- 36,000 a year, twelve to a motor.
- Closes the mouth of a wound stator slot: keeps wires out of the air gap and covers the liner's open edges.
- All radii are from the motor's axis, along the slot's middle. Coils begin at 15.5 mm. The stator's bore is at 13.15 mm, and the rotor turns 0.3 mm inside it.
- The slot's sides close at 15° each to a knee at 14.4 mm, 4.2 mm wide; from there the tooth tips slope in at 67° to the slot's middle. A 0.25 mm liner covers both.
- It slides in from the front after winding, against a stop 3 mm behind the 49 mm stack. The liner stands 3 mm out at both ends.
- 155 °C, 400 V, resin impregnation afterwards.

The space left between coils and tooth tips is a small keystone, and the wedge fills it. It runs from 14.1 to 15.4 mm, so it stays 0.1 mm short of the coils and almost 1 mm outside the bore. With 0.05 mm of play to the liner it slides, and the resin then fixes it.

Its back is 4.1 mm wide and its nose 1.1 mm. The sloping sides lap the liner by about 2 mm each, which lengthens the way from wire to iron. They also serve as draft, so the mould parts at the flat back.

At 55 mm it is as long as the liner. Both ends taper in width, so that it finds its way under the lips.

PPS-GF40 is stiff enough to be pushed along the slot when only 1.3 mm thick, and bears the heat.

The part in CadQuery (millimetres):

```python
"""Slot wedge. Fills the slot's mouth up to the coils, and laps 2 mm of the liner on each side. Origin: the middle of its back; x runs along the slot, z to the bore."""

import math
import cadquery as cq

LEAD_IN = 0.5
EDGE = 0.3  # a broken edge
SHEET = 0.35
SHEETS = 140
STACK_LENGTH = SHEET * SHEETS  # stacked to this length within 0.2, varnish included: the count of sheets gives way
TEETH = 12
TOOTH_WIDTH = 3.4
TOOTH_ANGLE = 360 / TEETH
SLOT_OPENING = 1.8
SLOT_NECK = 13.9
SLOT_TOP = 14.4
LINER_THICK = 0.25
LINER_OVERHANG = 3
LINER_PLAY = 0.02
LINER_LENGTH, LINING = STACK_LENGTH + 2 * LINER_OVERHANG, LINER_PLAY + LINER_THICK
WEDGE_BACK, WEDGE_NOSE, WEDGE_PLAY = 15.4, 14.1, 0.05  # along the slot's middle


def tan(degrees):
    return math.tan(math.radians(degrees))


def polar(radius, degrees):
    return radius * math.cos(math.radians(degrees)), radius * math.sin(math.radians(degrees))


def slot_half_width(along):
    """From the slot's middle to the tooth's flank."""
    return along * tan(TOOTH_ANGLE / 2) - TOOTH_WIDTH / 2 / math.cos(math.radians(TOOTH_ANGLE / 2))


FLANK_ANGLE = TOOTH_ANGLE / 2
SHOE_ANGLE = math.degrees(math.atan2(slot_half_width(SLOT_TOP) - SLOT_OPENING / 2, SLOT_TOP - SLOT_NECK))


def slot_knee(inset):
    """Where flank and shoe meet, that far inside the slot."""
    x, y = polar(inset / math.cos(math.radians((SHOE_ANGLE - FLANK_ANGLE) / 2)), (SHOE_ANGLE + FLANK_ANGLE) / 2 - 90)
    return SLOT_TOP + x, slot_half_width(SLOT_TOP) + y


x, y = slot_knee(LINING + WEDGE_PLAY)
side = [(y + (WEDGE_BACK - x) * tan(FLANK_ANGLE), 0), (y, WEDGE_BACK - x), (y - (x - WEDGE_NOSE) * tan(SHOE_ANGLE), WEDGE_BACK - WEDGE_NOSE)]
wedge = (
    cq.Workplane("YZ")
    .polyline([*side, *((-u, v) for u, v in side[::-1])])
    .close()
    .extrude(LINER_LENGTH / 2, both=True)
    .edges("|X")
    .edges("not (<Z or >Z)")
    .fillet(EDGE)
)

# a lead-in at each end
lead_in = (
    cq.Workplane("XY")
    .box(LINER_LENGTH, 2 * side[0][0] + LEAD_IN, WEDGE_BACK - WEDGE_NOSE, centered=(True, True, False))
    .edges("|Z")
    .chamfer(2 * LEAD_IN)
)

result = wedge.intersect(lead_in)
```
